In a sealed helium-neon laser block, one electrode on the axis collects the whole discharge, 3 mA at up to 1,750 V, and must not wear away under the ions. It closes a 12 mm bore in the glass against an indium ring of 15 mm outside and 13.6 mm inside diameter. Measured inward from that sealing face, a 2 mm gas passage to the getter opens in the bore's side at 18 mm and must stay connected to the gas, and the discharge arrives through channels whose near edge lies at 34.7 mm. Outward there is a space 22 mm round and 13 mm deep, filled with silicone to 11 mm from that face, where the supply lead ends in an M2 ring terminal. The yearly number is 300.

Wear depends on how hard each patch of metal is bombarded, so the current needs area. A plain end face 11 mm across would carry 3.2 mA/cm². A hollow 9 mm wide and 27 mm deep offers about 7.6 cm² on its wall and brings that down to 0.4.

Aluminium is the material because its oxide skin, grown on the pump stand, resists sputtering. It also turns and polishes easily.

The mouth ends 30 mm in, 4.7 mm short of the channels. The body is 11 mm outside, leaving 0.5 mm all round for gas to reach the getter passage. Only the first 3 mm swell to 11.9 mm, to centre the piece.

Hollow, pilot and sealing face come from one chucking. A 16 mm flange covers the indium. The 6 mm boss outside takes the lead's M2 screw in a blind hole, with over 3 mm of solid metal left between it and the hollow.

The part in CadQuery (millimetres):

```python
"""Cathode. Its hollow is bored and polished, which also rounds its mouth; the oxide skin that stops sputtering is grown on the pump stand."""

import math
import cadquery as cq

AXIAL_BORE = 12
END_D, END_T, END_PILOT, PILOT_PLAY = 16, 2, 3, 0.1
CATHODE_D, CATHODE_L, CATHODE_BORE, CATHODE_DRILL, CATHODE_DEPTH = 11, 30, 9, 8.5, 27  # gas passes round it to the getter
CATHODE_BOSS_D, CATHODE_BOSS_H, CATHODE_THREAD, CATHODE_TAP = 6, 4, 2, 4.2

END_PILOT_R = (AXIAL_BORE - PILOT_PLAY) / 2
CATHODE_INNER = [(CATHODE_D / 2 - 0.3, -CATHODE_L), (CATHODE_D / 2, 0.3 - CATHODE_L), (CATHODE_D / 2, -END_PILOT - 0.5), (END_PILOT_R, -END_PILOT), (END_PILOT_R, 0), (END_D / 2, 0)]
CATHODE_TOP = END_T + CATHODE_BOSS_H
CATHODE_OUTER = [(END_D / 2, END_T), (CATHODE_BOSS_D / 2, END_T), (CATHODE_BOSS_D / 2, CATHODE_TOP)]
CATHODE_HOLLOW = [(CATHODE_BORE / 2, CATHODE_DEPTH - CATHODE_L), (CATHODE_BORE / 2, 0.3 - CATHODE_L), (CATHODE_BORE / 2 + 0.3, -CATHODE_L)]

floor = CATHODE_DEPTH - CATHODE_L
cathode = (
    cq.Workplane("XZ")
    .polyline([*CATHODE_INNER, *CATHODE_OUTER, (0, CATHODE_TOP), (0, floor + CATHODE_DRILL / 2 * math.tan(math.radians(20))), (CATHODE_DRILL / 2, floor),
               *CATHODE_HOLLOW])
    .close()
    .revolve(360, (0, 0, 0), (0, 1, 0))
    .faces(">Z").workplane(origin=(0, 0, CATHODE_TOP))
    .hole(CATHODE_THREAD, CATHODE_TAP)  # for the screw of the lead's ring terminal
)

result = cathode
```
